This part holds a small gearmotor beside a tube in a camera head. 600 a year, two per head.

- Motor: a round gearbox 37 mm across and 26 mm long, its axis parallel to the tube's outer wall and 26.45 mm from it.
- The output shaft is 7 mm off the gearbox's centre. The fitter turns the motor by hand to set the gear mesh, then locks it with one hex key from the side away from the tube.
- Tube wall: flat and 1.6 mm thick. From the motor's centre line it has 3.1 mm holes at ±14 mm and 6 mm holes at ±6 mm, all in one row across the motor's axis.
- Two 4-40 × 5/16 screws come out through the 3.1 mm holes from inside the tube.
- Load at stall: 162 N at the pinion and 1.3 N m on its shaft, together at most 2.4 N m about the gearbox's axis.
- Dry surroundings.

The motor must turn freely when slack and hold 2.4 N m when tight. A slit ring with one pinch screw does both. A bore of 37 mm, the gearbox's own size, leaves no play for turning, so the ring is bored to 37.1 mm, measured after anodising. It is milled from 6061-T6, 9 mm thick, and anodised black.

The ring is 42.5 mm outside on a 37.1 mm bore. The 2.7 mm wall is thin enough to close when the 1.6 mm slit is drawn together. A 6-32 pinch screw at 1,000 N, with friction of 0.15 on two sides, holds at least 2 × 0.15 × 1,000 × 0.0185 = 5.5 N m. Its head sits in a 6 mm counterbore that opens away from the tube. Only 0.77 mm of metal separates that bore from the gearbox, which is the thinnest place.

The foot is 34 mm wide and flat. Two 5.9 mm studs, 1.4 mm long, enter the 6 mm holes and take the side load, so the small screws only pull. Their threads are blind and 8 mm deep; 6.3 mm is used. Fillets of 3.2 mm join ring and foot.

CAD program (CadQuery, mm):

```python
"""Motor clamp. A slit ring on a foot that faces -x; the pinch screw comes from +x."""

from math import cos, radians, sin, sqrt, tan
import cadquery as cq

THREAD_D = 3.5
CLEAR_D = 3.7
TAP_DEPTH, DRILL_DEPTH, DRILL_POINT = 8, 10, 118  # blind holes
SMALL_THREAD_D = 2.85
SMALL_TAP_DRILL = 2.25
CLAMP_SCREW_SPAN = 28
TUBE_W = 38.1
BLOCK_R = 1.5
LEAD_IN = 0.3
BLEND_R = 3.2
GEARBOX_D = 37
RING_BORE = GEARBOX_D + 0.1  # after anodising; the motor turns in the slack ring
MOTOR_OUT, CLAMP_D, CLAMP_T, CLAMP_FOOT = 45.5, 42.5, 9, 34
EAR_L, EAR_TOP, EAR_SLOPE, PINCH_AT, PINCH_SEAT, PINCH_BORE, SLIT = 8.5, 25.7, 40, 22, 3.5, 6, 1.6
STUD_D = 5.9
STUD_L = 1.4
STUD_SPAN = 12
CLAMP_REACH = MOTOR_OUT - TUBE_W / 2


def polar(radius, angle):
    return radius * cos(radians(angle)), radius * sin(radians(angle))


CLAMP_PAIR, STUD_PAIR = ((-span / 2, span / 2) for span in (CLAMP_SCREW_SPAN, STUD_SPAN))


def blind_thread(diameter, drill):
    """The room of a blind tapped hole, from its mouth toward -z."""
    point = drill / 2 / tan(radians(DRILL_POINT / 2))
    return (
        cq.Workplane("XZ")
        .polyline([
            (0, 0),
            (diameter / 2, 0),
            (diameter / 2, -TAP_DEPTH),
            (drill / 2, -TAP_DEPTH),
            (drill / 2, -DRILL_DEPTH),
            (0, -DRILL_DEPTH - point),
        ])
        .close()
        .revolve(360, (0, 0, 0), (0, 1, 0))
    )


def clamp_outline(reach):
    ring, foot = CLAMP_D / 2, CLAMP_FOOT / 2
    neck, ear_root = -sqrt(ring ** 2 - foot ** 2), (-EAR_L, -sqrt(ring ** 2 - EAR_L ** 2))
    slope_end = polar(ring, EAR_SLOPE - 90)
    slope_top = (slope_end[0] - (EAR_TOP + slope_end[1]) / tan(radians(EAR_SLOPE)), -EAR_TOP)
    return (
        cq.Workplane("XY", origin=(0, 0, -CLAMP_T / 2))
        .moveTo(neck, foot)
        .lineTo(-reach, foot)
        .lineTo(-reach, -foot)
        .lineTo(neck, -foot)
        .radiusArc(ear_root, -ring)
        .lineTo(-EAR_L, -EAR_TOP)
        .lineTo(*slope_top)
        .lineTo(*slope_end)
        .threePointArc((ring, 0), (neck, foot))
        .close()
    )


clamp = (
    clamp_outline(CLAMP_REACH)
    .extrude(CLAMP_T)
    .edges("|Z")
    .filter(lambda e: e.Center().Length < CLAMP_D / 2 + 0.1 and e.Center().x < 0)
    .fillet(BLEND_R)
    .edges("|Z")
    .edges("<Y")
    .fillet(BLOCK_R)
    .faces(">Z")
    .workplane(origin=(0, 0, 0))
    .hole(RING_BORE)
    .faces(">Z")
    .edges("%CIRCLE")
    .filter(lambda e: abs(2 * e.radius() - RING_BORE) < 0.001)
    .chamfer(LEAD_IN)
)

thread = blind_thread(SMALL_THREAD_D, SMALL_TAP_DRILL).rotate((0, 0, 0), (0, 1, 0), -90)
for y in CLAMP_PAIR:
    clamp = clamp.cut(thread.translate((-CLAMP_REACH, y, 0)))

studs = (
    cq.Workplane("YZ", origin=(-CLAMP_REACH, 0, 0))
    .pushPoints([(y, 0) for y in STUD_PAIR])
    .circle(STUD_D / 2)
    .extrude(-STUD_L)
)
clamp = clamp.union(studs).faces("<X").edges().chamfer(LEAD_IN)

for x, diameter in ((-CLAMP_D / 2, THREAD_D), (0, CLEAR_D), (PINCH_SEAT, PINCH_BORE)):
    clamp = clamp.cut(
        cq.Workplane("YZ", origin=(x, -PINCH_AT, 0)).circle(diameter / 2).extrude(CLAMP_D / 2)
    )

slit = cq.Workplane("XY", origin=(0, -EAR_TOP, 0)).box(SLIT, EAR_TOP, CLAMP_T, centered=(True, False, True))
result = clamp.cut(slit)
```
